Twelve copper fingers form a plug-in contact on the end of a round 49 mm copper arm. They need a part that spaces them evenly and keeps them from sliding off, yet lets the whole cluster follow a mating rod up to 3 mm out of line.

From the arm's axis:

- Each finger is 6 mm thick. A notch in its inner edge, 5 mm wide along the arm, has its floor at 31 mm radius.
- Three posts, 6 mm thick and 4.5 mm long, stand on the arm's end at 20 mm radius, under 12 mm washers. The part must shift 1.5 mm each way on them.
- A screw in the arm's centre takes a 14 mm hexagon key and should stay within reach.

Garter springs press the fingers inward. The arm carries 1200 A at 60 Hz, so heating by the alternating field matters. We build 2,400 clusters a year.

A flat disc does all of this. It is 4 mm thick, so it has 0.5 mm of play under the washers and 0.5 mm on each side in the fingers' notches. The play lets the cluster tilt.

Twelve slots, 6.3 mm wide, run in from the 80 mm rim to 31 mm radius. Their floors stop the notches, so the fingers can't close up when the rod is drawn out. About 10 mm of metal remains between neighbouring slots there.

The three mounting holes are 9 mm wide around the 6 mm posts, which gives the 1.5 mm of float. A 22 mm hole in the middle lets the key through to the arm's screw.

The material is stainless 304. It is practically non-magnetic, so the 60 Hz field heats it much less than mild steel, and it needs no plating that the fingers could rub off. The disc is laser cut in one pass and tumbled, so that the slots' edges don't scrape the fingers.

The model, in CadQuery:

```python
"""Cluster cage."""

from math import cos, radians, sin
import cadquery as cq


def polar(r, angle):
    return (r * cos(radians(angle)), r * sin(radians(angle)))


PLAY = 0.5  # play of the disc under the washers
FINGERS = 12
FINGER_T = 6
CAGE_T = 4
CAGE_SCREWS = [polar(20, 90 + 120 * i) for i in range(3)]
CAGE_SPACER = (4.2, 6, CAGE_T + PLAY)
CAGE_FLOAT = 1.5
CAGE_R = 40
CAGE_BORE = 22
CAGE_ROOT = 31

slots = (
    cq.Workplane("XY")
    .polarArray(CAGE_R, 0, 360, FINGERS)
    .rect(2 * (CAGE_R - CAGE_ROOT), FINGER_T + 0.3)
    .extrude(CAGE_T)
)

result = (
    cq.Workplane("XY")
    .circle(CAGE_R)
    .extrude(CAGE_T)
    .cut(slots)
    .faces(">Z")
    .workplane(origin=(0, 0, 0))
    .hole(CAGE_BORE)
    .pushPoints(CAGE_SCREWS)
    .hole(CAGE_SPACER[1] + 2 * CAGE_FLOAT)
)
```
